Design the pulley that takes a servo motor's torque, 26 N m at peak, to a steel-cord belt 32 AT3. It has 48 teeth, and the belt is guided by the flanged pulley at its other end.

The shaft end is 19 mm k6 and 40 long, measured forward from its shoulder. Its key is 6 wide, stands 2.5 mm proud and runs from 4 to 36 mm in front of the shoulder. There is an M6 thread in the end. The belt's middle must run 33 mm in front of the shoulder. A machine plate with a 95 mm bore round the shaft ends 15 mm in front of the shoulder, and the belt must clear it.

Dealers' fitters have to get the pulley off without a hammer, since the motor's bearings sit just behind. We need 3,000 a year.

Grooves and keyway all run along the axis, so the pulley can be pressed and sintered to shape in steel. Only the bore and one thread are machined. At 3,000 a year that saves cutting 48 grooves in each.

- The toothed face is 34 mm wide for the 32 mm belt and ends 1 mm in front of the plate. It needs no flanges, as the other pulley guides the belt.
- A 34 mm hub continues into the plate's bore, so the keyed bore is 32 mm long.
- At 26 N m the key pushes with 26 / 0.0095 = 2740 N on about 25 x 2.5 mm: 44 MPa.
- A 10 mm web closes the front. The screw in the shaft draws it against the shaft's end, which sets the belt line. Under the screw's head goes a washer 34 mm across and 5 mm thick, as the hole in the web is too wide to seat the head.
- The hole in the web is threaded M12. With the M6 screw and its washer out, an M12 screw pushes the pulley off against the shaft, and the bearings feel nothing.

CAD program (FreeCAD, mm):

```python
"""Pulley. z runs from its front face toward the motor; the shaft's shoulder is at z = 50."""

import math
import FreeCAD as App
import Part
from FreeCAD import Vector

LEAD = 0.5  # lead-in chamfers
SHAFT_END_D, SHAFT_END_L = 19, 40  # IEC 60072 shaft end, k6
KEY_B = 6
KEY_HUB_DEPTH = 2.8
SINTER_FLAT = 0.2  # a pressed chamfer ends in a flat
PULLEY_X, PULLEY_FACE, PULLEY_L, PULLEY_HUB_D = -50, 34, 42, 34
BELT_PITCH, BELT_CORD, PULLEY_TEETH = 3, 0.2, 48  # the cords lie so far over the tips
GROOVE_FLOOR, GROOVE_DEPTH, GROOVE_ANGLE, GROOVE_R, TIP_R = 1.65, 1, 50, 0.25, 0.25  # AT3, ISO 17396
PULLEY_WEB = -SHAFT_END_L - PULLEY_X  # it is drawn against the shaft's end
JACK_THREAD = 12  # a screw in the web pushes the pulley off


def pressed_lead_in(bore, face, way):
    """What a punch takes off the mouth of a sintered bore; way points into the piece."""
    r = bore / 2 + SINTER_FLAT
    return Part.makeCone(r + LEAD, r, LEAD, Vector(0, 0, face), Vector(0, 0, way))


PULLEY_R = BELT_PITCH * PULLEY_TEETH / math.tau - BELT_CORD


def unit(v):
    return v * (1 / v.Length)


def pulley_section():
    floor = PULLEY_R - GROOVE_DEPTH
    a = math.radians(GROOVE_ANGLE / 2)
    corner = Vector(floor, GROOVE_FLOOR / 2, 0)
    along = Vector(math.cos(a), math.sin(a), 0)  # up the flank
    normal = Vector(-math.sin(a), math.cos(a), 0)  # into the tooth

    # round between the groove's floor and its flank
    s = GROOVE_R * (1 - math.sin(a)) / math.cos(a)
    root = Vector(floor + GROOVE_R, GROOVE_FLOOR / 2 - s, 0)
    floor_end = Vector(floor, root.y, 0)
    root_mid = root + unit(normal + Vector(-1, 0, 0)) * GROOVE_R
    flank_low = corner + along * s

    # round between the flank and the tip circle
    q = corner + normal * TIP_R
    qu = q.dot(along)
    t = -qu + math.sqrt(qu**2 - q.dot(q) + (PULLEY_R - TIP_R) ** 2)
    tip = q + along * t
    flank_high = tip - normal * TIP_R
    tip_mid = tip + unit(unit(tip) - normal) * TIP_R
    tip_end = unit(tip) * PULLEY_R

    half = [floor_end, root_mid, flank_low, flank_high, tip_mid, tip_end]
    groove = [Vector(p.x, -p.y, 0) for p in reversed(half)] + half
    pitch = 360 / PULLEY_TEETH
    next_groove = App.Rotation(Vector(0, 0, 1), pitch).multVec(groove[0])
    land_mid = App.Rotation(Vector(0, 0, 1), pitch / 2).multVec(Vector(PULLEY_R, 0, 0))

    edges = []
    for i in range(PULLEY_TEETH):
        turn = App.Rotation(Vector(0, 0, 1), (i + 0.5) * pitch)
        p = [turn.multVec(v) for v in groove + [land_mid, next_groove]]
        edges += [
            Part.Arc(p[0], p[1], p[2]).toShape(),
            Part.LineSegment(p[2], p[3]).toShape(),
            Part.Arc(p[3], p[4], p[5]).toShape(),
            Part.LineSegment(p[5], p[6]).toShape(),
            Part.Arc(p[6], p[7], p[8]).toShape(),
            Part.LineSegment(p[8], p[9]).toShape(),
            Part.Arc(p[9], p[10], p[11]).toShape(),
            Part.Arc(p[11], p[12], p[13]).toShape(),
        ]
    return Part.Face(Part.Wire(edges))


def pulley_bore(bore):
    keyway = Part.makeBox(
        2 * KEY_HUB_DEPTH, KEY_B, PULLEY_L, Vector(SHAFT_END_D / 2 - KEY_HUB_DEPTH, -KEY_B / 2, PULLEY_WEB)
    )
    upright = [e for e in keyway.Edges if e.BoundBox.ZLength > PULLEY_L / 2]
    keyway = keyway.makeFillet(0.3, upright)
    return Part.makeCylinder(bore / 2, PULLEY_L, Vector(0, 0, PULLEY_WEB)).fuse(keyway)


bore = SHAFT_END_D
web_hole = JACK_THREAD

pulley = pulley_section().extrude(Vector(0, 0, PULLEY_FACE))
pulley = pulley.fuse(Part.makeCylinder(PULLEY_HUB_D / 2, PULLEY_L)).removeSplitter()
pulley = pulley.cut(pulley_bore(bore))
pulley = pulley.cut(pressed_lead_in(SHAFT_END_D, PULLEY_L, -1))
pulley = pulley.cut(Part.makeCylinder(web_hole / 2, PULLEY_WEB))

result = pulley.removeSplitter()
Part.show(result)
```
